Keeps a halogen reflector lamp in its seat, yet lets a user lift it straight up and out without tools.

- Datum: lamp axis, level, on the holder's flat upright face. The holder is 60 mm wide and reaches 40 mm below the axis.
- The lamp's rim is 50 mm across and 2 mm thick, in a seat 1.5 mm deep, so it stands 0.5 mm proud.
- Behind the rim the reflector is 45 mm across and must pass down between whatever holds the rim.
- M3 threads in the face, 33 below the axis and 25 to each side.
- Lamp with socket: about 40 g. Press the rim into its seat with 4 to 10 N in total.
- The glass reaches about 250 °C.
- 400 a year.

The clip must stay springy beside hot glass, which points to stainless 301 strip. It is laser-cut from 0.5 mm sheet, with only the tips bent.

It is a fork, open at the top. The gap between its arms is 46 mm: the 45 mm reflector passes, while the 50 mm rim is overlapped by 2 mm on each side. The arms are 7 mm wide and 27.5 mm long from the crosspiece to the lamp's axis. The crosspiece takes the two screws.

The proud rim bends each arm by 0.5 mm. It bears on the arm 9.8 mm below the axis, 17.7 mm from the crosspiece. With I = 7 x 0.5³/12 = 0.073 mm⁴, the force is 3 x 193,000 x 0.073 x 0.5/17.7³ = 3.8 N an arm, so at most 7.6 N in all. The stress at the root is about 230 MPa, far below what spring strip bears.

The arm tips turn away from the holder by 25°, so the rim leads itself in as the lamp is lowered.

The model, in build123d:

```python
"""Lamp clip. A fork whose arms press on the rim from both sides; their tips lead it in.

Drawn lying flat: the origin is on the lamp's axis, y points up and z away from the holder, whose face is at z = -0.5.
"""

import math
from build123d import *

T, R = 1.2, 1.5  # defaults of the functions below: thickness, inner bend radius; the clip passes its own
CLEAR = {3: 3.4, 4: 4.5, 5: 5.5}
LAMP_D = 50
CLIP_T = 0.5
CLIP_HOLES = [(-25, -33), (25, -33)]


def panel(plane, points, t=T):
    """A flat of sheet; the metal lies under its plane."""
    return Solid.extrude(Face(Wire.make_polygon([plane.from_local_coords(p) for p in points])), -t * plane.z_dir)


def oblong(x0, x1, y0, y1):
    return [(x0, y0), (x1, y0), (x1, y1), (x0, y1)]


def fold(plane, a, b, angle=90, t=T, r=R):
    """Adds a bend to the edge a-b of a flat that lies to its left (a positive angle folds under) and gives the next flat's plane, with x from b to a."""
    p, q, up = plane.from_local_coords(a), plane.from_local_coords(b), plane.z_dir
    hinge = Axis(p - up * (t + r), p - q) if angle > 0 else Axis(p + up * r, q - p)
    if (q - p).cross(up).dot(hinge.direction.cross(p - hinge.position)) < 0:
        hinge = Axis(hinge.position, -hinge.direction)
    add(Solid.revolve(Face(Wire.make_polygon([p, q, q - up * t, p - up * t])), abs(angle), hinge))
    turn = lambda v: Vector(Vertex(v).rotate(hinge, abs(angle)))
    return Plane(turn(q), p - q, turn(q + up) - turn(q))


def flange(plane, a, b, leg, angle=90, t=T, r=R, ears=(0, 0)):
    """Adds a bend and its leg, which runs on past b and a by the ears to close a corner; gives the leg's plane and far edge."""
    plane, length = fold(plane, a, b, angle, t, r), math.dist(a, b)
    add(panel(plane, oblong(-ears[0], length + ears[1], 0, leg), t))
    return plane, (length, leg), (0, leg)


inner, outer = LAMP_D / 2 - 2, 30
with BuildPart() as clip:
    with BuildSketch():
        Polygon(*oblong(-outer, outer, -39, 0), align=None)
        RectangleRounded(2 * inner, 55, 3, mode=Mode.SUBTRACT)
        with Locations(*CLIP_HOLES):
            Circle(CLEAR[3] / 2, mode=Mode.SUBTRACT)
    extrude(amount=-CLIP_T)
    for a, b in ((outer, inner), (-inner, -outer)):
        flange(Plane.XY, (a, 0), (b, 0), 4, -25, CLIP_T, 4 * CLIP_T)

result = clip.part
```
